A stainless M8 × 1.25 spindle, turned by a hand knob, sets the grip of a crawler on its rod. It needs a durable nut in an aluminium plate that is 8 mm thick at this point. The plate has a 12 mm bore, with a recess 18.4 mm across and 2 mm deep on its inner side. In use the spindle pushes outward with up to 258 N. Two limits of its travel also land on this nut. An 11 mm collar on the spindle meets it from inside, where nothing may stand above the plate. Stop nuts, 13 mm across flats, meet it from outside, where it may stand up to 10 mm proud. It must not turn when the hand tightens against either stop. Site work is dry but dusty, and the thread is greased. The quantity is 40 a year.

Stainless on aluminium tends to gall, and this thread is worked by hand at every fitting. Phosphor bronze runs well against stainless, and the piece is plain turning.

The thrust is outward, so the insert goes in from inside and an 18 × 2 mm flange takes the load against the recess. The press fit only has to stop it turning: its knurled seat is 12.04 mm in the 12 mm bore.

Beyond the plate it continues as an 11.8 mm nose, which passes the bore freely and stands 6 mm proud. That makes the thread 14 mm long, or 11 turns. At 258 N the flanks carry about 1.5 N/mm², so wear should be slow. The nose's end face is the seat for the stop nuts, and the flange's face stops the collar.

The model, in build123d:

```python
"""Threaded insert. Its knurled seat is pressed into the end plate from inside."""

from build123d import *

EDGE, LEAD = 0.3, 0.5  # broken edge, lead-in chamfer
PAD_T = 8
SPINDLE_D = 8
INSERT_D, INSERT_PRESS, INSERT_NOSE, INSERT_FLANGE, INSERT_T, INSERT_L = 12, 0.04, 11.8, 18, 2, 14


def outline(points, plane=Plane.XY):
    """A polygon; a third number rounds that corner."""
    with BuildSketch() as sketch:
        with BuildLine():
            Polyline(*[p[:2] for p in points], close=True)
        make_face()
        for x, y, *radius in points:
            if radius:
                fillet(sketch.vertices().sort_by_distance((x, y, 0))[0], radius[0])
    return plane * sketch.sketch


def turned(points):
    """Revolves a half section (radius, z) about z."""
    revolve(outline(points, Plane.XZ), Axis.Z)


r, nose = (INSERT_D + INSERT_PRESS) / 2, INSERT_NOSE / 2
with BuildPart() as insert:
    turned([(SPINDLE_D / 2, 0), (INSERT_FLANGE / 2, 0), (INSERT_FLANGE / 2, INSERT_T), (r, INSERT_T), (r, PAD_T - LEAD), (nose, PAD_T),
            (nose, INSERT_L - EDGE), (nose - EDGE, INSERT_L), (SPINDLE_D / 2, INSERT_L)])

result = insert.part
```
